The left front lamp of a robotic lawn mower needs a lens that spreads the light of three white LEDs and keeps out hose water to IP56; we build 20,000 mowers a year. It closes a window in a 3.5 mm ASA wall, with corners at 89/169, 152/174, 159/163 and 100/158 mm (sideways from the midline / above ground), corner radii of 1, 2, 2 and 3 mm, and sides that open by 1 mm in 60 toward the inside. The wall's outer face curves back from 198 mm ahead of the drive axle, at 79 mm off the midline, to 172 mm ahead at 167 mm; the flat LED board stands behind it, 172.5 mm ahead of the axle and from 97 to 147 mm off the midline.

The window widens inward, so the lens goes in from behind. It is injection moulded in clear PC, which takes knocks from twigs and stones.

A front 3 mm thick, measured fore and aft, follows the nose's curve and stands about 2 mm proud. Behind it a collar with a 1.6 mm wall lines the whole window, and a flange reaches 1.2 mm past the opening onto the wall's inner face. Both leave 0.1 mm for adhesive, so water meets a bond through the full 3.5 mm of wall and then round a corner. A blow from outside loads the collar's bond in shear.

Crossed flutes spread the three points of light: 16 upright hollows about 4.2 mm apart, and three V-grooves across them. They lie 0.4 mm below a raised rim, which takes the scuffs. The deepest groove leaves 1.75 mm of material at the outer end, where the front slants most. The hollow's inner edge is rounded by 0.8 mm.

The model, in build123d:

```python
"""Left lamp lens."""

import functools
import math
from build123d import *

WALL = 3.5
SKIRT_FOOT_Z = 50
SKIRT_RIBS = [
    ((0, -202, 180), (0, -205, 130), (0, -213, 120), (0, -216, 102), (0, -219)),
    ((40, -201, 180), (40, -204, 130), (42, -212, 120), (42, -215, 102), (42, -218)),
    ((79, -197, 181), (80, -200, 130), (84, -208, 120), (84, -211, 102), (84, -214)),
    ((114, -190, 181), (115, -193, 131), (122, -201, 120), (123, -204, 102), (124, -207)),
    ((143, -181, 181), (144, -184, 133), (156, -192, 120), (157, -195, 102), (158, -198)),
    ((166, -171, 181), (168, -174, 136), (185, -182, 120), (186, -185, 102), (187, -188)),
    ((181, -160, 181), (187, -161, 138), (206, -169, 120), (208, -171, 102), (210, -173)),
    ((191, -148, 182), (196, -146, 138), (216, -151, 120), (220, -149, 102), (225, -147)),
    ((195, -138, 183), (199, -133, 145), (219, -134, 131), (224, -118, 110), (230, -104)),
    ((197, -121, 188), (199, -122, 176), (220, -123, 173), (224, -99, 157), (232, -72)),
    ((197, -100, 211), (199, -98, 209), (220, -98, 208), (223, -78, 191), (232, -52)),
    ((197, -56, 240), (199, -55, 238), (220, -56, 237), (223, -42, 215), (233, -28)),
    ((197, -2, 250), (199, -2, 248), (218, -4, 246), (221, -1, 223), (231, 0)),
    ((194, 51, 239), (196, 50, 237), (214, 48, 234), (217, 42, 215), (227, 28)),
    ((190, 97, 213), (191, 94, 209), (210, 92, 205), (213, 78, 191), (222, 52)),
    ((191, 123, 183), (193, 118, 178), (208, 119, 169), (211, 99, 157), (219, 72)),
    ((191, 136, 168), (193, 131, 160), (208, 131, 131), (210, 112, 116), (215, 100)),
    ((189, 150, 168), (192, 148, 156), (207, 147, 116), (209, 138, 99), (212, 135)),
    ((187, 174, 168), (190, 174, 156), (204, 178, 115), (206, 178, 99), (208, 178)),
    ((185, 196, 168), (187, 198, 157), (201, 212, 116), (203, 215, 100), (205, 215)),
    ((183, 208, 172), (185, 215, 166), (198, 241, 124), (200, 247, 105), (202, 247)),
    ((178, 222, 196), (179, 229, 193), (192, 256, 160), (196, 272, 113), (198, 272)),
    ((170, 240, 224), (171, 246, 219), (183, 268, 204), (191, 300, 115), (193, 300)),
    ((163, 274, 236), (165, 275, 227), (174, 294, 219), (186, 330, 117), (188, 330)),
    ((152, 318, 239), (154, 319, 231), (161, 330, 221), (178, 365, 118), (180, 366)),
    ((134, 358, 239), (136, 359, 232), (143, 367, 222), (163, 403, 119), (165, 404)),
    ((103, 398, 239), (104, 399, 232), (109, 405, 222), (127, 440, 119), (128, 442)),
    ((54, 418, 239), (55, 420, 232), (57, 426, 222), (66, 458, 119), (66, 460)),
    ((0, 423, 239), (0, 425, 232), (0, 431, 222), (0, 462, 119), (0, 464)),
]
LAMP = [(89, 169, 1), (152, 174, 2), (159, 163, 2), (100, 158, 3)]  # x, z
LAMP_FACE, LENS_T = [(66, -201.5), (125, -190), (182, -165.5)], 3  # x, y
LENS_RIM, LENS_SINK, LENS_ROWS = 1.6, 0.4, (162, 165.5, 169)
LENS_DEPTH, LENS_CORNER, LENS_FLANGE, LENS_BOND = 7.5, 3, 1.2, 0.1  # the collar behind each lens, its flange and their bond line
ANTENNA_TOP = 290


def outline(corners, grow=0.0, z=0.0):
    """A closed outline through corners (x, y, radius), grown all round."""
    points = [Vector(c[0], c[1]) for c in corners]
    hand = math.copysign(1, sum(a.cross(b).Z for a, b in zip(points, points[1:] + points[:1])))
    arcs, edges = [], []
    for k, corner in enumerate(corners):
        a, b = (points[k] - points[k - 1]).normalized(), (points[(k + 1) % len(points)] - points[k]).normalized()
        na, nb = (Vector(v.Y, -v.X) * hand for v in (a, b))
        tip = points[k] + (na + nb) * (grow / (1 + na.dot(nb))) + Vector(0, 0, z)
        radius = max(corner[2] + grow * math.copysign(1, a.cross(b).Z * hand), 0.2) if len(corner) > 2 and corner[2] else 0
        back = radius * math.tan(math.acos(min(a.dot(b), 1)) / 2)
        arcs.append((tip - a * back, a, tip + b * back, radius))
    for (start, way, end, radius), following in zip(arcs, arcs[1:] + arcs[:1]):
        edges += [Edge.make_tangent_arc(start, way, end)] if radius else []
        edges += [Edge.make_line(end, following[0])] if (end - following[0]).length > 1e-6 else []
    return Wire(edges)


def prism(corners, *levels, on=Plane.XY):
    """An extrusion with draft and chamfers: each level is (height, how far the outline has grown there)."""
    if len(levels) == 2 and levels[0][1] == levels[1][1]:
        return Solid.extrude(on * Face(outline(corners, *levels[0][::-1])), on.z_dir * (levels[1][0] - levels[0][0]))
    return Solid.make_loft([on * outline(corners, grow, z) for z, grow in levels], ruled=True)


def turned(*profile):
    """A half section (r, z, radius) revolved about z."""
    return Solid.revolve(Plane.XZ * Face(outline(profile)), 360, Axis.Z)


def post(d, root, tip, draft=0.6):
    """A round post along z, d across at its tip and thicker toward its root; a core pin has the same shape."""
    return turned((0, root), (d / 2 + abs(tip - root) * math.tan(math.radians(draft)), root), (d / 2, tip), (0, tip))


def pin(d, z0, z1):
    return post(d, z0, z1, 0)


def hoop(points):
    """Half a ring, from the middle of the nose to the middle of the tail, square to the middle plane at both ends."""
    a, b = (points[1] - points[0]).length, (points[-1] - points[-2]).length
    return Edge.make_spline(points, [Vector(a, 0, 0), Vector(-b, 0, 0)], parameters=list(range(len(points))), scale=False)


def bezier(poles, count, start=0, end=1):
    n, shares = len(poles) - 1, [start + (end - start) * k / (count - 1) for k in range(count)]
    return [sum((p * (math.comb(n, i) * t**i * (1 - t) ** (n - i)) for i, p in enumerate(poles)), Vector()) for t in shares]


def panel(rings):
    return Shell.make_loft([Wire([hoop(r)]) for r in rings], ruled=len(rings) == 2).faces()[0]


def banded(ribs):
    """Ribs, each in lengths from crease to crease, regrouped as bands of rings."""
    return [[list(ring) for ring in zip(*band)] for band in zip(*ribs)]


def inward(bands, depth):
    """The bands that lie depth under these, mitred at the creases."""
    if not depth:
        return bands
    normals = [[[Vector(n.X * (p.X > 0), n.Y, n.Z).normalized() for p in ring for n in [face.normal_at(p)]] for ring in band] for band in bands for face in [panel(band)]]
    creases = [normals[0][0], *([(a + b) / (1 + a.dot(b)) for a, b in zip(upper[-1], lower[0])] for upper, lower in zip(normals, normals[1:])), normals[-1][-1]]
    way, under = -depth if normals[-1][-1][0].Y < 0 else depth, []
    for band, ns, first, last in zip(bands, normals, creases, creases[1:]):
        shares = [k / (len(band) - 1) for k in range(len(band))]
        under.append([[p + (ns[k][i] + (first[i] - ns[0][i]) * (1 - t) + (last[i] - ns[-1][i]) * t) * way for i, p in enumerate(band[k])] for k, t in enumerate(shares)])
    return under


def level(ring, z):
    return [Vector(p.X, p.Y, z) for p in ring]


def lofted(bands, caps=()):
    """The solid that these bands, their mirror images and flat caps enclose."""
    faces = [panel(band) for band in bands]
    faces += [f.mirror(Plane.YZ) for f in faces] + [Face(Wire([hoop(r), hoop(r).mirror(Plane.YZ)])) for r in caps]
    return Solid(Shell(faces)).fix()


@functools.cache
def skirt_bands(depth=0):
    ribs = []
    for top, edge, bevel, knee, foot in SKIRT_RIBS:
        t, e, b, k, f = Vector(top), Vector(edge), Vector(bevel), Vector(knee), Vector(*foot, SKIRT_FOOT_Z)
        drop = b.Z - k.Z
        waist = (b + k) / 2 - Vector(0, 0, 0.35 * drop * min(drop / 100, 1))
        ribs.append([[t, e], [e, b], bezier([b, waist, k], 6), [k, f]])
    bands = inward(banded(ribs), depth)
    bands[0][0] = [Vector(p.X, p.Y, rib[0][2]) for p, rib in zip(bands[0][0], SKIRT_RIBS)]
    bands[-1][-1] = level(bands[-1][-1], SKIRT_FOOT_Z)
    return bands


@functools.cache
def skirt_body(depth):
    """All that lies within the wall that runs round the mower, from depth under its outer face."""
    bands = [list(band) for band in skirt_bands(depth)]
    bands[0][0] = [p + (p - q).normalized() * 1.5 for p, q in zip(*bands[0])]
    bands[-1][-1] = level(bands[-1][-1], SKIRT_FOOT_Z - 1)
    roof = [Vector(p.X * 0.95, 110 + (p.Y - 110) * 0.97, ANTENNA_TOP) for p in bands[0][0]]
    return lofted([[roof, bands[0][0]], *bands], (roof, bands[-1][-1]))


def lamp_window(side, grow=0, corners=LAMP):
    return prism([(side * x, z, r) for x, z, r in corners], (165, grow + 0.4), (225, grow - 0.6), on=Plane.XZ)


def lamp_slab(front, back):
    """What lies between two bows, so far behind the lamp's face."""
    bows = [Edge.make_three_point_arc(*[(x, y + depth, 130) for x, y in LAMP_FACE]) for depth in (front, back)]
    return Solid.extrude(Face(Wire([*bows, *(Edge.make_line(bows[0] @ end, bows[1] @ end) for end in (0, 1))])), (0, 0, 70))


face = Edge.make_three_point_arc(*LAMP_FACE)
with BuildPart() as lens:
    add(lamp_slab(0, LENS_DEPTH))
    add(lamp_window(1, -LENS_BOND), mode=Mode.INTERSECT)
    # A collar lines the window, and its flange is bonded to the wall's inner face
    add(lamp_slab(LENS_T, LENS_DEPTH) & lamp_window(1, LENS_FLANGE) & skirt_body(WALL + LENS_BOND))
    hollow = lamp_slab(LENS_T, 2 * LENS_DEPTH) & lamp_window(1, -LENS_BOND - LENS_RIM, [(x, z, LENS_CORNER) for x, z, _ in LAMP])
    floor = hollow.faces().filter_by(GeomType.CYLINDER).sort_by(Axis.Y)[0]
    add(hollow.fillet(LENS_RIM / 2, floor.edges()), mode=Mode.SUBTRACT)
    # Inside a raised rim, crossed flutes spread the light.
    field = prism(LAMP, (165, -LENS_RIM - 0.6), (225, 0.4 - LENS_RIM), on=Plane.XZ)
    add(lamp_slab(-2, LENS_SINK) & field, mode=Mode.SUBTRACT)
    for k in range(16):
        spot, along = face @ (0.235 + 0.034 * k), face % (0.235 + 0.034 * k)
        centre = spot + Vector(along.Y, -along.X) * (2.6 - LENS_SINK)
        add(Pos(centre.X, centre.Y) * pin(6, 150, 180) & field, mode=Mode.SUBTRACT)
    for z in LENS_ROWS:
        groove = turned((face.radius + 1, z - 3), (face.radius + 1, z + 3), (face.radius - LENS_SINK - 0.6, z))
        add(Pos(face.arc_center) * groove & field, mode=Mode.SUBTRACT)

result = lens.part
```
